This part cools a servo drive and carries it in the cabinet: 40 °C air, no fan. Coordinates: x back from the drive's front, y up from its underside, z right of its middle.

- Module 22 x 44.4 x 5.4, 20 W, at x 51.5, y 45; M3 screws 39.3 apart.
- Rectifier 35 x 25 x 5.5, 6 W, at 51.5, 153.5; one M3.
- Braking resistor 18 x 100, at most 40 W on average, at 126.8, 75; M3 92 apart.
- Module and rectifier lie under a board whose underside is at z -10.6. M3 supports: 28/18, 28/74, 28/134, 28/167, 66.5/126.5, 109/18, 109/167.
- Thermistor at 98/45, through a pad 1.5 thick.
- Plastic case, 180 high, top and bottom 2.4 thick, snaps on at x 40 and 125.5. This part closes its open left side and its open back, the back as far as the right wall's inner face at z 24.
- Panel at x 146: M5 at y 8.5 and 171.5, z -36, driven from the front.
- Earth: two M4 facing forward at x 2.5, y 5.5, z -22.2 and -13.2, in a notch of the drive's front below y 10.3 and left of z -9. The front is 22 deep.

Room ends at z -49. 20,000 yearly.

Fins, board posts, panel plate and earth lug in one piece point to die casting; an extrusion along the fins could include the plate, but would need posts and lug added and its fins cut back. A380 fills thin fins, and only seats, back, lug face and the lower panel screw's slot are milled.

Thirteen upright fins at 9 mm pitch let warm air rise. They are 21.5 mm deep, 1.6 mm at the tip and about 3.2 mm at the root, and give some 0.09 m². At an assumed 6 W/m²K, 26 W warms them by 48 K. That makes 88 °C in air of 40 °C and needs a test. With the resistor's 40 W as well, 66 W would warm them by 122 K, to 162 °C, which is too hot for module and case; fins out to z -49 would still reach some 132 °C. To stay at 88 °C, 66 W need some 0.23 m², two and a half times these fins, and fins set closer would choke the rising air. So no cure lies within the brief, and the lead engineer must choose before the die is ordered:

- The braking resistor moves outside the drive, clear of these fins. They stay at 88 °C, and its pad and two screw holes leave this part. This is the better choice, as the resistor's circuit already runs through the motor plug.
- Or the resistor stays and the drive gets a fan, which must raise the 6 W/m²K to some 15 to hold 88 °C with all 66 W.

Until then this part keeps the pad and screw holes that the brief asks for.

The base is 3 mm thick. Pads on it lift module and rectifier to just under the board, and bosses carry the board and reach the thermistor's pad.

The rear plate is 4.6 mm thick at the base; its draft leaves 4.2 mm at the screws and 3.5 mm at its right end. Its lower M5 hole is open downward, so the drive hangs on a screw already set. Near both holes the fins are cut back for screw head and driver. Barbs on the base's edges hold the case, and an arm carries the earth lug forward.

CAD program (CadQuery, mm):

```python
"""Heat sink."""

import math
import cadquery as cq

TAP_DRILL = {2.5: 2.05, 3: 2.5, 4: 3.3, 6: 5.0}
DRILL_POINT = 118
CAST_OUT, CAST_IN = 1.5, 3  # die casting, degrees
STOCK = 0.5  # on cast faces that are machined
WIDTH, HEIGHT, DEPTH = 52, 180, 146
FRONT_D = 22
ROOF = 2.4
EARTH_NOTCH, EARTH_SCREWS, EARTH_Y = (-9, 10.3), (-22.2, -13.2), 5.5
LUG_X, LUG_FROM, LUG_T = (-26, -9.4), 2.5, 6
LUG_ARM = 4.5
CATCH_X = (40, 125.5)
CATCH_W = 8
SINK_BARB = 0.8
BASE_Z, BASE_T, BASE_GAP = -20, 3, 0.2
FINS, FIN_FROM, FIN_PITCH, FIN_TIP, FIN_TIP_T, FIN_DRAFT = 13, 24.5, 9, -41.5, 1.6, 2.1
FIN_Y, FIN_R, FIN_ROOT_R, FIN_STEP_Z = (15, 164), 3, 0.6, -31
EJECTOR_Y, EJECTOR_D = (30, 149), 3.8
PLATE_T, PLATE_RIGHT, PLATE_HOLES, PLATE_HOLE_Z, PLATE_HOLE_D = 4.6, 23.4, (8.5, 171.5), -36, 5.5  # M5 panel screws; the lower one's hole is open downward
BOSS_D, BOSS_TAP, BOSS_DRILL = 7, 5.5, 7.3
MODULE_AT, MODULE, MODULE_SCREWS, PAD_H = (FIN_FROM + 3 * FIN_PITCH, 45), (22, 44.4, 5.4), 39.3, 0.5  # SDIP-25L
RECTIFIER_AT, RECTIFIER = (MODULE_AT[0], 153.5), (35, 25, 5.5)  # GUFP
THERMISTOR_AT = (98, 45)
GAP_PAD_SET = 1.5
RESISTOR_AT, RESISTOR, RESISTOR_SCREWS = (126.8, 75), (18, 100, 12), 92
RESISTOR_PAD = 2
POWER_Z = -10.6
POWER_BOARD = (24, 116, 13, 172)
SPACERS = [(28, 18), (28, 74), (28, 134), (109, 18), (66.5, 126.5)]
BOARD_SCREWS = [(109, 167), (28, 167)]
MODULE_HOLES = [(MODULE_AT[0], MODULE_AT[1] + s * MODULE_SCREWS / 2) for s in (-1, 1)]
POWER_SCREWS = [*MODULE_HOLES, RECTIFIER_AT]
RESISTOR_HOLES = [(RESISTOR_AT[0], RESISTOR_AT[1] + s * RESISTOR_SCREWS / 2) for s in (-1, 1)]


def slope(degrees):
    return math.tan(math.radians(degrees))


def panel(x0, x1, y0, y1, z=0, r=0):
    sketch = cq.Sketch().rect(x1 - x0, y1 - y0)
    if r:
        sketch = sketch.vertices().fillet(r)
    return cq.Workplane("XY", origin=((x0 + x1) / 2, (y0 + y1) / 2, z)).placeSketch(sketch)


def point_length(d):
    return d / 2 / slope(DRILL_POINT / 2)


def tapped_hole(size, thread, drilled):
    """A blind tapped hole from z = 0 down, ending in the drill's point."""
    r = TAP_DRILL[size] / 2
    return (
        cq.Workplane("XZ")
        .polyline([(0, 1), (size / 2, 1), (size / 2, -thread), (r, -thread), (r, -drilled), (0, -drilled - point_length(2 * r))])
        .close()
        .revolve(360, (0, 0, 0), (0, 1, 0))
    )


def centred(at, half_x, half_y, z, r=0):
    return panel(at[0] - half_x, at[0] + half_x, at[1] - half_y, at[1] + half_y, z, r)


def cone(at, z, bottom_r, top_r, height):
    """A cone standing on z."""
    return cq.Solid.makeCone(bottom_r, top_r, height, cq.Vector(at[0], at[1], z))


BASE_TOP = BASE_Z + BASE_T
BASE_Y = (ROOF + BASE_GAP, HEIGHT - ROOF - BASE_GAP)
MODULE_Z, RESISTOR_Z = BASE_TOP + PAD_H, BASE_TOP + RESISTOR_PAD
MODULE_TAP, MODULE_DRILL = 6, 7.8
SEATS = {"power module": (MODULE_AT, MODULE, MODULE_Z), "rectifier": (RECTIFIER_AT, RECTIFIER, MODULE_Z), "braking resistor": (RESISTOR_AT, RESISTOR, RESISTOR_Z)}


def fin_outline():
    """A fin, seen from the front (z, y): full height at the root, stepped in toward the tip."""
    low, high = BASE_Y
    step, tip = (BASE_Z - FIN_STEP_Z) * slope(CAST_IN), (FIN_STEP_Z - FIN_TIP) * slope(CAST_IN)
    corners = [(BASE_Z, low), (BASE_Z, high), (FIN_STEP_Z, high - step), (FIN_STEP_Z, FIN_Y[1] + tip), (FIN_TIP, FIN_Y[1]),
               (FIN_TIP, FIN_Y[0]), (FIN_STEP_Z, FIN_Y[0] - tip), (FIN_STEP_Z, low + step)]
    return (
        cq.Workplane("ZY", origin=(5, 0, 0))
        .polyline(corners)
        .close()
        .extrude(10)
        .edges("|X")
        .edges(">>Y[1] or >>Y[-2]")
        .fillet(2)
        .edges("|X")
        .edges(cq.selectors.BoxSelector((-6, FIN_Y[0] - 5, FIN_TIP - 1), (6, FIN_Y[1] + 5, FIN_STEP_Z + 1)))
        .fillet(FIN_R)
    )


def fin():
    high = BASE_Z - FIN_TIP
    root = FIN_TIP_T / 2 + high * slope(FIN_DRAFT)
    half = [(FIN_TIP_T / 2, FIN_TIP), (root, BASE_Z), (root + 1, BASE_Z), (root + 1, BASE_Z + 1)]
    blade = (
        cq.Workplane("XZ")
        .polyline(half + [(-x, z) for x, z in reversed(half)])
        .close()
        .extrude(-HEIGHT)
        .edges("|Y")
        .edges(cq.selectors.BoxSelector((-root - 0.5, 0, BASE_Z - 0.5), (root + 0.5, HEIGHT, BASE_Z + 0.5)))
        .fillet(FIN_ROOT_R)
        .intersect(fin_outline())
    )
    # Round ribs on which the ejector pins push
    for y in EJECTOR_Y:
        blade = blade.union(cone((0, y), FIN_TIP - 0.4, EJECTOR_D / 2 - 0.45, EJECTOR_D / 2 + 0.35, high + 0.4))
    return blade


def heat_sink_casting():
    low, high = BASE_Y
    inner = DEPTH - PLATE_T
    casting = panel(FRONT_D + BASE_GAP, inner + 1, low, high, BASE_Z).extrude(BASE_T, taper=CAST_IN)
    blade = fin()
    for k in range(FINS):
        casting = casting.union(blade.translate((FIN_FROM + k * FIN_PITCH, 0, 0)))
    # Rear plate, to both sides of the parting
    for end in (PLATE_RIGHT, FIN_TIP):
        casting = casting.union(panel(inner, DEPTH + 1.5, low, high, BASE_Z).extrude(end - BASE_Z, taper=CAST_OUT))
    # Earth lug on its arm
    for end in LUG_X:
        casting = casting.union(panel(LUG_FROM - 0.7, LUG_FROM + LUG_T, 0.5, EARTH_NOTCH[1] - 0.3, BASE_Z, 0.8).extrude(end - BASE_Z, taper=CAST_OUT))
    casting = casting.union(panel(LUG_FROM + 2, FRONT_D + 2, low, EARTH_NOTCH[1] - 0.6, BASE_Z).extrude(LUG_ARM, taper=CAST_IN))
    # Bosses for the boards and the thermistor, and pads for power module, rectifier and resistor
    for at in SPACERS + BOARD_SCREWS:
        casting = casting.union(cone(at, BASE_TOP, BOSS_D / 2 + 0.35, BOSS_D / 2, POWER_Z + STOCK - BASE_TOP))
    casting = casting.union(cone(THERMISTOR_AT, BASE_TOP, BOSS_D / 2 + 0.3, BOSS_D / 2, POWER_Z - GAP_PAD_SET - BASE_TOP))
    for at in POWER_SCREWS:
        casting = casting.union(cone(at, BASE_Z - 7, 2.9, 3.3, 7))
    for at, size, top in SEATS.values():
        casting = casting.union(centred(at, size[0] / 2 + 0.5, size[1] / 2 + 1.5, BASE_TOP, 2).extrude(top + STOCK - BASE_TOP, taper=2 * CAST_IN))
    # Barbs for the case
    for x in CATCH_X:
        barb = (
            cq.Workplane("XY", origin=(x, high - 1, BASE_Z))
            .rect(CATCH_W, 1 + BASE_GAP + SINK_BARB, centered=(True, False))
            .workplane(offset=BASE_T)
            .rect(CATCH_W - 2 * 0.2, 1 - 0.2, centered=(True, False))
            .loft(ruled=True)
        )
        casting = casting.union(barb).union(barb.mirror("XZ", (0, HEIGHT / 2, 0)))
    return casting


sink = heat_sink_casting()
# Milled: the back, the earth lug, bosses and pads, and last the lower panel screw's slot
sink = sink.cut(panel(DEPTH, DEPTH + 5, -1, HEIGHT).extrude(WIDTH, both=True))
sink = sink.cut(panel(0, LUG_FROM, -1, HEIGHT).extrude(WIDTH, both=True))
sink = sink.cut(panel(FRONT_D, POWER_BOARD[1], 0, HEIGHT, POWER_Z).extrude(2))
for at, size, top in SEATS.values():
    sink = sink.cut(centred(at, size[0] / 2 + 1, size[1] / 2 + 2, top).extrude(2))
for x, y in SPACERS + BOARD_SCREWS:
    sink = sink.cut(tapped_hole(3, BOSS_TAP, BOSS_DRILL).translate((x, y, POWER_Z)))
for x, y in POWER_SCREWS:
    sink = sink.cut(tapped_hole(3, MODULE_TAP, MODULE_DRILL).translate((x, y, MODULE_Z)))
sink = sink.cut(
    cq.Workplane("XY", origin=(0, 0, RESISTOR_Z))
    .pushPoints(RESISTOR_HOLES)
    .circle(3 / 2)
    .extrude(BASE_Z - RESISTOR_Z)
)
sink = sink.cut(
    cq.Workplane("YZ", origin=(LUG_FROM, 0, 0))
    .pushPoints([(EARTH_Y, z) for z in EARTH_SCREWS])
    .circle(4 / 2)
    .extrude(LUG_T + 1)
)
sink = sink.cut(
    cq.Workplane("YZ", origin=(DEPTH, 0, 0))
    .pushPoints([(y, PLATE_HOLE_Z) for y in PLATE_HOLES])
    .circle(PLATE_HOLE_D / 2)
    .extrude(-PLATE_T - 0.5)
)
sink = sink.cut(
    cq.Workplane("YZ", origin=(DEPTH, 0, 0))
    .center(PLATE_HOLES[0] / 2, PLATE_HOLE_Z)
    .rect(PLATE_HOLES[0], PLATE_HOLE_D)
    .extrude(-PLATE_T - 0.5)
)

result = sink
```
